- A safety stay for people who work inside a raised scissor stack. Two are used together. Each hangs from one cross tube and stands on the next one below.
- Both tubes are 60 mm in diameter and parallel. The stack can be raised until they are 745 mm apart, then lowered onto the stays at 700 mm. The upper tube is the datum.
- It must go on the upper tube after the frame is welded, then stay there and swing.
- Stowed, it lies along the frame and is held by a 12 mm detent pin, 590 mm from the upper tube.
- Room along the tube: 21 mm.
- Load: about 60 kN each, if the rated load is left on the platform.
- One person sets it by hand, from the side.
- 2,000 a year.

A flat bar fits the 21 mm space, so I cut the stay from 20 mm S355 plate by laser. The body is 64 mm wide. At the 12.5 mm detent hole 60 kN gives 60,000 / (51.5 x 20) = 58 MPa. Buckling decides the thickness: over 700 mm the bar holds about 180 kN, three times the load.

Both ends are open jaws with round 61 mm seats, 700 mm apart. The heads widen to 100 mm, which leaves 19.5 mm prongs. The upper jaw slips over the welded tube, and an M8 bolt through both prongs, 35 mm from the tube's centre, closes it.

The lower prongs differ. With the tubes 745 mm apart, the top of the lower one is at 715 mm. The short prong ends at 705 mm and swings over it. The long one reaches 765 mm, meets the tube and stops the stay in line. Lowering the stack then seats the tube in the jaw.

The part in OpenSCAD (millimetres):

```openscad
/* Prop. */

$fn = 96;

HEAVY = 20;
ARM = 2380;
STATIONS = [-ARM / 2, 0, ARM / 2];
BOSS_D = 60;
PROP_L = 700;
PROP_W = 64;
PROP_JAW = 50;
PROP_BOLT = -35;
PROP_LIFT = 45;
STOW_X = -600;
STOW_D = 12;

w = PROP_W / 2;
z = PROP_JAW;
r = BOSS_D / 2 + 0.5;
half = [[-50, z], [30, z], [80, w], [PROP_L - 80, w], [PROP_L - 30, z]];
tip = [
    [PROP_L + PROP_LIFT + 20, z],
    [PROP_L + PROP_LIFT + 20, 0],
    [PROP_L + 5, 0],
    [PROP_L + 5, -z],
];

// Clockwise quarter arc that rounds a square corner, starting at angle a
function fillet(corner, radius, a, steps = $fn / 4) =
    let (c = corner - radius * [cos(a) + cos(a - 90), sin(a) + sin(a - 90)])
    [for (i = [0 : steps])
        let (t = a - 90 * i / steps)
        c + radius * [cos(t), sin(t)]];

module outline() {
    polygon(concat(
        fillet(half[0], 5, 180),
        [for (i = [1 : len(half) - 1]) half[i]],
        fillet(tip[0], 10, 90),
        [tip[1], tip[2]],
        fillet(tip[3], 10, 0),
        [for (i = [len(half) - 1 : -1 : 1]) [half[i][0], -half[i][1]]],
        fillet([half[0][0], -half[0][1]], 5, -90)
    ));
}

module slots() {
    for (x = [-100, PROP_L + 100])
        hull()
            for (dx = [-100, 100])
                translate([x + dx, 0]) circle(r = r);
}

module stow_hole() {
    translate([STOW_X - STATIONS[0], 0]) circle(d = STOW_D + 0.5);
}

module bolt_hole() {
    translate([PROP_BOLT, 0, 0]) cylinder(d = 9, h = 4 * z, center = true);
}

difference() {
    rotate([90, 0, 0])
        linear_extrude(height = HEAVY, center = true)
            difference() {
                outline();
                slots();
                stow_hole();
            }
    bolt_hole();
}
```
